A drone motor's two ball bearings are pushed into their housing from below. Something must close the housing and keep them in. The datum is the housing's flat underside, on the motor's axis.

- The lower bearing's outer ring is 24 mm across and flush with the datum. Its seal begins inside 20.4 mm and must not be touched.
- A circlip on the turning shaft sits in the middle, 18.1 mm across its lugs.
- The housing has three M3 threads, 120 degrees apart, 15.5 mm from the axis.
- A 12 mm hole for leads, centred 26 mm from the axis in line with one thread, must stay open.
- Electronics begin 5.8 mm below the datum.
- Lift is taken elsewhere. This part holds the rotor with its blades, 0.5 kg or 5 N at rest; allow 40 N for a hard landing.

Yearly need: 800.

With only 40 N to hold, a flat ring is enough, and its sizes follow from what it must touch and miss. It is laser-cut from 2.28 mm 6061-T6 sheet and needs no bend.

The 21 mm bore covers 1.5 mm of the bearing's outer ring all round. It stays outside the seal, which begins at 20.4 mm, and clears the turning circlip by about 1.4 mm.

The outside is 40 mm, which reaches just to the edge of the lead hole and leaves 2.8 mm of metal outside each screw hole. The three holes are 3.4 mm for M3. With button heads 1.65 mm high the whole stands 3.9 mm below the housing, so 1.9 mm remains to the electronics.

The model, in OpenSCAD:

```openscad
// Bearing retainer. Its lower face is on z = 0; the housing's underside, the datum, is at z = PLATE_T.

$fn = 96;

CLEAR_M3 = 3.4;
PLATE_T = 2.28;
RETAINER_D = 40;
RETAINER_BORE = 21;
RETAINER_SCREW_R = 15.5;
eps = 0.01;

module ring_of(radius, count, start = 45) {
    for (k = [0 : count - 1])
        rotate([0, 0, start + 360 * k / count])
            translate([radius, 0, 0])
                children();
}

module hole(d) {
    translate([0, 0, -eps])
        cylinder(d = d, h = PLATE_T + 2 * eps);
}

module retainer() {
    difference() {
        cylinder(d = RETAINER_D, h = PLATE_T);
        hole(RETAINER_BORE);
        ring_of(RETAINER_SCREW_R, 3, 0)
            hole(CLEAR_M3);
    }
}

retainer();
```
